Roof of a welded robot arm. Datum: elbow axis; x toward the wrist, z up.
- Side plates (4 mm, titanium grade 2): 240 mm apart outside from x −58 to 285, closing to 100 mm by 430. Top edges at z 116, falling to z 70, then level to x 1,205.
- Circuit boards below, x 27 to 255, y ±92, must lift out. Their lid has eight M4 screws at x −40, 62, 164, 266, y ±106.
- Camera mast at x 630: four M4 on an 80 mm circle; its 28 mm motor hangs through.
- Two M12 glands for the camera's leads, behind the mast; three spare M12 ports.
- Gear guard: M4 at x 1,075 and 1,165, y 28. Inner web: one M6 screw at x 766.
- Bending moment: 700 N m at x 430, 590 N m at the mast.
- Outdoors; 40 a year.

One sheet covers elbow box, slope and boom. Two shallow folds replace two welds across the arm's top, which is stressed whenever it lifts. Grade 2 titanium matches the sides and keeps its strength beside the welds.

At 4 mm the sheet gives M4 screws more than five threads, so lid, mast and guard need no nuts inside a closed box. The sheet lies on the side plates' edges and is cut to their outside width, 240 mm tapering to 100 mm, so the seams are welded from outside.

The window is 290 × 190 mm with 10 mm corners. It clears the boards and leaves 25 mm rims for the lid's screws.

The mast's motor passes a 40 mm hole. The moment there puts about 5 kN into the roof; across the remaining 60 × 4 mm that is 21 MPa.

The two gland holes are at x 470, 20 mm either side of the middle. The spare ports are on the slope.

CAD program (build123d, mm):

```python
"""Boom top."""

import math
from build123d import *

X, Y, Z = Vector(1, 0, 0), Vector(0, 1, 0), Vector(0, 0, 1)
CUT = Mode.SUBTRACT
CLEAR = {3: 3.4, 4: 4.5, 5: 5.5, 6: 6.6, 8: 9, 10: 11, 12: 13}


def polar(radius, angle, x=0, y=0):
    return x + radius * math.cos(math.radians(angle)), y + radius * math.sin(math.radians(angle))


def circle(diameter, count, start=0, x=0, y=0):
    return [polar(diameter / 2, start + 360 * k / count, x, y) for k in range(count)]


def grid(xs, ys):
    return [(x, y) for x in xs for y in ys]


def both(*sizes):
    return [sign * size for size in sizes for sign in (-1, 1)]


UPPER_ARM, SHELL_T, BOX_REAR, BOX_FRONT, BOOM_ROOT = 1235, 4, -58, 285, 430
BOX_Y = 120
BOOM_Y = 50
BOX_TOP = 120
BOOM_TOP = 74
LID_SCREWS = grid((-40, 62, 164, 266), both(106))
LID_WINDOW = (-30, 260, 95)
SPARE_PORTS = [(24, 0), (60, -20), (60, 20)]
WEB_X = 766
GEAR_GUARD_SCREWS = grid((-160, -70), [28])
PAN_X = 630
PAN_SCREWS = circle(80, 4, 45)


def outline(plane, corners):
    """A closed sketch through corners: (x, y) sharp, (x, y, r) rounded, or (x, y, r, "about") for an arc about that point."""
    if sum(a[0] * b[1] - a[1] * b[0] for a, b in zip(corners, corners[1:] + corners[:1])) < 0:
        corners = corners[::-1]
    rounds = [(Vector(c[0], c[1]), c[2] if len(c) == 4 else 0) for c in corners]
    pairs, normals = list(zip(rounds, rounds[1:] + rounds[:1])), []
    for (a, ra), (b, rb) in pairs:
        way, lean = (b - a).normalized(), (ra - rb) / (b - a).length
        normals.append(way * lean + Vector(way.Y, -way.X) * math.sqrt(1 - lean * lean))
    with BuildSketch(plane) as sketch:
        with BuildLine():
            for k, ((a, ra), (b, rb)) in enumerate(pairs):
                if ra:
                    start, end = (math.degrees(math.atan2(n.Y, n.X)) for n in (normals[k - 1], normals[k]))
                    CenterArc(a, ra, start, (end - start) % 360)
                Line(a + normals[k] * ra, b + normals[k] * rb)
        make_face()
        for corner in corners:
            if len(corner) == 3:
                fillet(sketch.vertices().sort_by_distance(corner[:2])[0], corner[2])
    return sketch.sketch


def oblong(x0, x1, y0, y1, radius=0):
    return [(x, y, radius) if radius else (x, y) for x, y in ((x0, y0), (x1, y0), (x1, y1), (x0, y1))]


def plan(z=0):
    return Plane.XY.offset(z)


def side(y=0):
    """Sketch plane in x and z, which extrudes toward -y."""
    return Plane.XZ.offset(-y)


def on_z(z, points):
    return [(x, y, z) for x, y in points]


def shifted(points, x, y):
    return [(p[0] + x, p[1] + y) for p in points]


def facing(point, out):
    """The place at point whose z looks along out."""
    out = Vector(out).normalized()
    first = Y if abs(out.X) > 0.9 else X
    return Plane(point, x_dir=first - out * first.dot(out), z_dir=out).location


def pad(plane, corners, thickness, mode=Mode.ADD):
    extrude(outline(plane, corners), amount=thickness, dir=plane.z_dir, mode=mode)


def bore(points, out, diameter, depth):
    with Locations(*[facing(p, out) for p in points]):
        Cylinder(diameter / 2, depth, align=(Align.CENTER, Align.CENTER, Align.MAX), mode=CUT)


def knees(path, thickness, radius):
    """For each point of a sheet's face line, with the metal on its left: the turn, the face's radius and the set-back of the bend."""
    found = [(0, 0, 0)]
    for a, b, c in zip(path, path[1:], path[2:]):
        u, v = Vector(b) - Vector(a), Vector(c) - Vector(b)
        turn = math.atan2(u.cross(v).Z, u.dot(v))
        r = radius + thickness * (turn > 0)
        found.append((turn, r, r * math.tan(abs(turn) / 2)))
    return found + [(0, 0, 0)]


def rolled(plane, centre, radius, thickness, start, arc, width):
    """A strip rolled to an inside radius."""
    with BuildSketch(plane) as sketch:
        with BuildLine():
            inner, outer = CenterArc(centre, radius, start, arc), CenterArc(centre, radius + thickness, start, arc)
            Line(inner @ 0, outer @ 0)
            Line(inner @ 1, outer @ 1)
        make_face()
    extrude(sketch.sketch, amount=width, dir=plane.z_dir)


def folded(plane, path, thickness, radius, spans, first=None, last=None):
    """Sheet folded along path, on its left. spans: its edges along the plane's normal, at each point. first, last: the corners of a shaped end."""
    bends, spans = knees(path, thickness, radius), spans if isinstance(spans, list) else [spans] * len(path)
    for k in range(len(path) - 1):
        a, b = Vector(path[k]), Vector(path[k + 1])
        way, length = (b - a).normalized(), (b - a).length
        start = first if first and k == 0 else [(bends[k][2], w) for w in spans[k][::-1]]
        end = [(c[0] + length, *c[1:]) for c in last] if last and k == len(path) - 2 else [(length - bends[k + 1][2], w) for w in spans[k + 1]]
        along = plane.x_dir * way.X + plane.y_dir * way.Y
        pad(Plane(plane.from_local_coords(a), x_dir=along, z_dir=along.cross(plane.z_dir)), start + end, -thickness)
        turn, r, back = bends[k + 1]
        if turn:
            inward = Vector(-way.Y, way.X) * math.copysign(1, turn)
            low, high = spans[k + 1]
            rolled(plane.offset(low), b - way * back + inward * r, radius, thickness, math.degrees(math.atan2(-inward.Y, -inward.X)), math.degrees(turn), high - low)


BOOM_ROOF = BOOM_TOP - SHELL_T
BOX_ROOF = BOX_TOP - SHELL_T
BOOM_SLOPE = Plane(facing((BOX_FRONT + 3, 0, BOX_ROOF), (BOX_TOP - BOOM_TOP, 0, BOOM_ROOT - BOX_FRONT))).offset(SHELL_T)
PAN_GLANDS = grid([470], both(20))

wide, narrow = (-BOX_Y, BOX_Y), (-BOOM_Y, BOOM_Y)
x0, x1, y = LID_WINDOW
with BuildPart() as part:
    folded(side(), [(BOX_REAR, BOX_ROOF), (BOX_FRONT + 3, BOX_ROOF), (BOOM_ROOT + 3, BOOM_ROOF), (UPPER_ARM - 30, BOOM_ROOF)], SHELL_T, 6, [wide, wide, narrow, narrow])
    pad(plan(BOX_ROOF), oblong(x0, x1, -y, y, 10), SHELL_T, CUT)
    bore(on_z(BOX_TOP, LID_SCREWS), Z, 4, SHELL_T)
    bore([(PAN_X, 0, BOOM_TOP)], Z, 40, SHELL_T)
    bore(on_z(BOOM_TOP, shifted(PAN_SCREWS, PAN_X, 0) + shifted(GEAR_GUARD_SCREWS, UPPER_ARM, 0)), Z, 4, SHELL_T)
    bore(on_z(BOOM_TOP, PAN_GLANDS), Z, 12, SHELL_T)
    bore([BOOM_SLOPE.from_local_coords(p) for p in SPARE_PORTS], BOOM_SLOPE.z_dir, 12, SHELL_T)
    bore([(WEB_X, 0, BOOM_TOP)], Z, CLEAR[6], SHELL_T)

result = part.part
```
